This part holds two motors, two wing shafts and their springs on the spine of a flapping robot. Datum: the spine's axis; heights from the module's base.

- Spine 1.7 mm square; hold square to it within 2°. Blocks with 4.4 mm round ends meet the part at 4.7 and 31.3 mm.
- Motors 6 × 20 mm, upright at x = ±3.9, rear faces at 5.5 mm. Cans reach 80 °C.
- Wing shafts 1.5 mm, at x = ±14.4. Motor and shaft must stay 10.5 ±0.08 mm apart.
- Round each shaft, a spring 7 mm across from 19 to 28.8 mm up. Its 0.75 mm fixed leg lies at 19.4 mm, gripped over its last 2.6 mm. It turns down 6.4 mm inward of the shaft and 2.0 mm aside (−y at the right shaft, +y at the left).
- Each spring passes on 22 N·mm, reversing at 35 Hz.
- Sector gears on the wing shafts turn above 29 mm, with pads down to 27.3 mm; pinions on the motors turn above 28.5 mm.
- 20 a year; light.

- **Gear centres come first.** One part holds both motor and shaft, and one jig reams the 6.03 mm motor seats and 1.56 mm shaft guides. Their play can move the centres by 0.045 mm, inside the 0.08 mm allowed.
- **Material:** sintered PA12. It stands the 80 °C cans, and the shape needs no mould.
- **Motors:** two pairs of collars, 2.3 mm high with walls of about 0.9 mm, and a 0.8 mm ledge under the rear faces.
- **Shaft guide:** a 3.4 mm post inside each spring, up to 28.7 mm, just under the gear.
- **Spring:** a 7.5 mm well leaves the coils free. The leg lies in a 0.85 mm slot and its toe in a hole. Over 2.6 mm of grip, 22 N·mm means about 8.5 N on the slot's walls, so the arm is widened by up to 1.5 mm on that side.
- **Spine:** a seat broached to 1.75 mm limits twist to under 2°. Two thin strips run up the spine and fill the height between the blocks.

The part in CadQuery (millimetres):

```python
"""Motor frame. Two figure-of-eight collars round the motors, on a column that stands between two blocks, and an arm for each spring and shaft."""

import math

import cadquery as cq

GEAR_MODULE = 0.3
PINION_TEETH = 7
SECTOR_TEETH = 63  # of the whole wheel
CORNER_R = 0.55
MOTOR_X = 3.9
SHAFT_X = MOTOR_X + GEAR_MODULE * (PINION_TEETH + SECTOR_TEETH) / 2
MODULE_HEIGHT = 36
MOTOR_Z = 5.5
COLLAR_Z = (12.2, 20.2)
SECTOR_Z = 29
GLUE_PLAY = 0.2  # off the ribs' length, which keeps their ends inside the collars' outline
LEAD_IN = 0.3
SPINE_FIT = 1.75  # the broached seat, which holds the frame square to the spine within 2 degrees
MOTOR_SEAT_D = 6.03  # for the 6 mm motor can, with room for glue
COLLAR_D = 7.9
COLLAR_HEIGHT = 2.3
WAIST_WIDTH = 3.6
COLUMN_WIDTH = 1.8  # two strips along the spine, from block to block
LEDGE_HEIGHT = 0.8  # the motors stand on it
RIB_WIDTH = 1.6
ARM_WIDTH = 6.6
ARM_CHEEK = 1.5  # widens the arm along the slot, whose outer wall the spring's fixed leg bears on
ARM_ROOT = 1  # from the motor's axis
FLOOR_HEIGHT = 1.5  # under the spring
WELL_D = 7.5  # round the spring
BEAK_WIDTH = 5.2
BEAK_X = (2.9, 3.7, 4.4)  # from the shaft: its back, the start of its taper, the middle of its round tip
BEAK_TIP_D = 2
GUIDE_D = 3.4  # a post inside the spring
GUIDE_BORE = 1.56  # reamed in one jig with the motor's seat, so that the frame alone sets the gears' centres
GUIDE_TOP = SECTOR_Z - 0.3
BLOCK_END_D = 4.4
BLOCK_TOP = MOTOR_Z - LEDGE_HEIGHT
WIRE_D = 0.75  # stress-relieved music wire: 480 MPa each way in hover and 580 at full stroke, under its fatigue limit of 610
COIL_R = 3.1
COIL_PITCH = 0.85
COIL_START = 260  # where the fixed leg leaves the coil
COIL_END = 123  # where the moving leg leaves it
COIL_ANGLE = 11 * 360 + COIL_END - COIL_START
COIL_HEIGHT = COIL_PITCH * COIL_ANGLE / 360
LOW_LEG = 6  # lies in a slot of the frame, and ends in a toe
HIGH_LEG_Z = SECTOR_Z - 0.6
COIL_Z = HIGH_LEG_Z - COIL_HEIGHT
TOE_BEND_R = 1.1
FLOOR_Z = round(COIL_Z - WIRE_D, 1)
ARM_Z = FLOOR_Z - FLOOR_HEIGHT
LEG_SLOT = 0.85  # glue only fills its play, and is loaded in compression
TOE_HOLE_D = 0.8
UPRIGHT = (True, True, False)


def spring_arm():
    """About the wing shaft: a cradle with the beak, a slot for the spring's fixed leg, and the post that guides the shaft."""
    root = MOTOR_X + ARM_ROOT - SHAFT_X
    back, shoulder, tip = BEAK_X
    tip_r = BEAK_TIP_D / 2
    # the beak's taper runs tangent into its round tip
    tangent = math.atan2(BEAK_WIDTH / 2, shoulder - tip) - math.acos(tip_r / math.hypot(BEAK_WIDTH / 2, shoulder - tip))
    tip_x, tip_y = tip + tip_r * math.cos(tangent), tip_r * math.sin(tangent)
    arm = (
        cq.Workplane("XY", origin=(0, 0, ARM_Z))
        .polyline([(root, -ARM_WIDTH / 2), (0, -ARM_WIDTH / 2), (back, -BEAK_WIDTH / 2), (back, BEAK_WIDTH / 2), (0, ARM_WIDTH / 2), (root, ARM_WIDTH / 2)])
        .close()
        .extrude(FLOOR_HEIGHT)
        .polyline([(root, -ARM_WIDTH / 2), (-back, -ARM_WIDTH / 2 - ARM_CHEEK), (-back, ARM_WIDTH / 2), (root, ARM_WIDTH / 2)])
        .close()
        .extrude(COLLAR_Z[1] - ARM_Z)
        .moveTo(back, -BEAK_WIDTH / 2)
        .lineTo(shoulder, -BEAK_WIDTH / 2)
        .lineTo(tip_x, -tip_y)
        .threePointArc((tip + tip_r, 0), (tip_x, tip_y))
        .lineTo(shoulder, BEAK_WIDTH / 2)
        .lineTo(back, BEAK_WIDTH / 2)
        .close()
        .extrude(COLLAR_Z[1] + COLLAR_HEIGHT - ARM_Z)
    )
    floor = cq.Workplane("XY", origin=(0, 0, FLOOR_Z))
    arm = (
        arm.cut(floor.circle(WELL_D / 2).extrude(MODULE_HEIGHT))
        .union(cq.Workplane("XY", origin=(0, 0, FLOOR_Z)).circle(GUIDE_D / 2).extrude(GUIDE_TOP - FLOOR_Z))
        .copyWorkplane(cq.Workplane("XY", origin=(0, 0, GUIDE_TOP)))
        .pushPoints([(0, 0)])
        .cskHole(GUIDE_BORE, GUIDE_BORE + 2 * LEAD_IN, 90)
    )
    bed = COIL_Z - WIRE_D / 2
    slot = (
        cq.Workplane("YZ", origin=(COIL_R, 0, 0))  # x runs along the wire
        .polyline([(0, bed), (0, COLLAR_Z[1]), (-LOW_LEG - LEG_SLOT / 2, COLLAR_Z[1]), (-LOW_LEG - LEG_SLOT / 2, bed - TOE_BEND_R), (-LOW_LEG, bed - TOE_BEND_R), (TOE_BEND_R - LOW_LEG, bed)])
        .close()
        .extrude(LEG_SLOT / 2, both=True)
    )
    toe_hole = cq.Workplane("XY", origin=(COIL_R, -LOW_LEG, 0)).circle(TOE_HOLE_D / 2).extrude(MODULE_HEIGHT)
    return arm.cut(slot.union(toe_hole).rotate((0, 0, 0), (0, 0, 1), COIL_START))


arm = spring_arm().translate((SHAFT_X, 0, 0))
collar = (
    cq.Workplane("XY")
    .placeSketch(
        cq.Sketch()
        .push([(-MOTOR_X, 0), (MOTOR_X, 0)])
        .circle(COLLAR_D / 2)
        .reset()
        .rect(2 * MOTOR_X, WAIST_WIDTH)
        .clean()
    )
    .extrude(COLLAR_HEIGHT)
    .edges("|Z")
    .filter(lambda e: abs(e.Center().x) < MOTOR_X)
    .fillet(CORNER_R)
)
ribs = cq.Workplane("XY", origin=(0, 0, COLLAR_Z[0] + COLLAR_HEIGHT)).box(
    2 * MOTOR_X + COLLAR_D - GLUE_PLAY, RIB_WIDTH, ARM_Z - COLLAR_Z[0] - COLLAR_HEIGHT, centered=UPRIGHT
)  # ribs join the lower collar to the arms
frame = (
    collar.translate((0, 0, COLLAR_Z[0]))
    .union(collar.translate((0, 0, COLLAR_Z[1])))
    .union(ribs)
    .union(arm)
    .union(arm.rotate((0, 0, 0), (0, 0, 1), 180))
    .copyWorkplane(cq.Workplane("XY", origin=(0, 0, COLLAR_Z[1] + COLLAR_HEIGHT)))
    .pushPoints([(-MOTOR_X, 0), (MOTOR_X, 0)])
    .cskHole(MOTOR_SEAT_D, MOTOR_SEAT_D + 2 * LEAD_IN, 90)
)

column = cq.Workplane("XY", origin=(0, 0, BLOCK_TOP)).box(COLUMN_WIDTH, WAIST_WIDTH, MODULE_HEIGHT - 2 * BLOCK_TOP, centered=UPRIGHT)
ledge = cq.Workplane("XY", origin=(0, 0, BLOCK_TOP)).circle(BLOCK_END_D / 2).extrude(LEDGE_HEIGHT)
spine_seat = cq.Workplane("XY", origin=(0, 0, BLOCK_TOP)).box(SPINE_FIT, SPINE_FIT, LEDGE_HEIGHT, centered=UPRIGHT)
# above the ledge the spine's seat opens into both bores
open_seat = cq.Workplane("XY", origin=(0, 0, MOTOR_Z)).box(MOTOR_X, SPINE_FIT, MODULE_HEIGHT, centered=UPRIGHT)
frame = frame.union(column).union(ledge).cut(spine_seat).cut(open_seat)

result = frame
```
